A small gearmotor rolls a pipe camera's head through one pair of spur gears in a dry, sealed room. The driven gear has 42 teeth of module 1 and turns at 3/7 of the motor's speed; the centres are 30 mm apart. Its teeth lie 10.5 to 15.5 mm in front of the motor's mounting face, and its 34 mm hub reaches back to 4.5 mm. A 3 mm plate covers the motor's face. The motor's shaft is 4 mm across, ends at 15 mm and has a flat from 2.5 mm on. Torque at the motor is 0.43 N m, with driven peaks of 0.86; a knock on the camera can force 1.7. The picture must not shake, so the pair's backlash is to be 0.12 mm. 100 a year.

Ratio and centres leave one answer: 18 teeth of module 1. The teeth are 5 mm wide to match the driven gear. In a knock they carry 1.7 / 0.009 = 190 N, about 120 MPa at the root, which free-cutting brass bar stands without heat treatment.

Behind the teeth a 14 mm hub reaches back to 4.5 mm, 1.5 clear of the plate. It passes the driven gear's hub by 6 mm. An M3 set screw in this hub presses on the shaft's flat, 7.5 mm from the motor's face, so no key is needed in a 4 mm shaft. The bore is 4.02 mm, to keep the pinion true.

Each tooth is thinned by 0.06 mm, half of the pair's backlash.

The blank is turned and hobbed from bar, then drilled for the screw.

The model, in CadQuery:

```python
"""Roll pinion. Z runs along the motor's shaft, away from the motor, whose mounting face is at z = -18."""

from math import acos, cos, pi, radians, sin, tan
import cadquery as cq

SLIP = 0.02
HEAD_M = 1
ROLL_PINION = 18
ROLL_BACKLASH = 0.06


def tooth_half(module, teeth, r, backlash):
    """Half the angle of an involute tooth at radius r."""
    pressure, pitch = radians(20), module * teeth / 2
    here = acos(min(pitch * cos(pressure) / r, 1))
    return pi / 2 / teeth - backlash / 2 / pitch + tan(pressure) - pressure - tan(here) + here


def spur(module, teeth, start, end, backlash):
    """Involute teeth with rounded roots; one tooth points along +X."""
    pitch = module * teeth / 2
    root, foot, tip = pitch - 1.25 * module, pitch - 0.8 * module, pitch + module
    half = lambda r: tooth_half(module, teeth, r, backlash)
    flank = [
        (root, half(foot) + 0.3 * module / root),
        (root + 0.12 * module, half(foot) + 0.09 * module / root),
        (foot, half(foot)),
        (pitch, half(pitch)),
        (tip, half(tip)),
    ]
    line = [(r, -a) for r, a in flank] + [(tip, 0)] + flank[::-1]
    line += [(root, pi / teeth), (root, 2 * pi / teeth - flank[0][1])]

    outline = cq.Workplane("XY", origin=(0, 0, start)).moveTo(root * cos(flank[0][1]), -root * sin(flank[0][1]))
    for k in range(teeth):
        turn = 2 * pi * k / teeth
        points = [(r * cos(a + turn), r * sin(a + turn)) for r, a in line]
        for middle, last in zip(points[1::2], points[2::2]):
            outline = outline.threePointArc(middle, last)
    return outline.close().extrude(end - start)


SPINDLE_BACK = -13.5
ROLL_SCREW_Z = -10.5
ROLL_TEETH_Z = (-7.5, -2.5)


def make_roll_pinion():
    teeth = spur(HEAD_M, ROLL_PINION, *ROLL_TEETH_Z, ROLL_BACKLASH)
    screw_hole = cq.Workplane("YZ", origin=(0, 0, ROLL_SCREW_Z)).circle(3 / 2).extrude(8)
    return (
        cq.Workplane("XY", origin=(0, 0, SPINDLE_BACK))
        .circle(14 / 2)
        .extrude(ROLL_TEETH_Z[1] - SPINDLE_BACK)
        .union(teeth)
        .faces("<Z")
        .workplane(origin=(0, 0, SPINDLE_BACK))
        .hole(4 + SLIP)
        .faces("<Z")
        .edges(cq.selectors.RadiusNthSelector(0))
        .chamfer(0.3)
        .cut(screw_hole)
    )


result = make_roll_pinion()
```
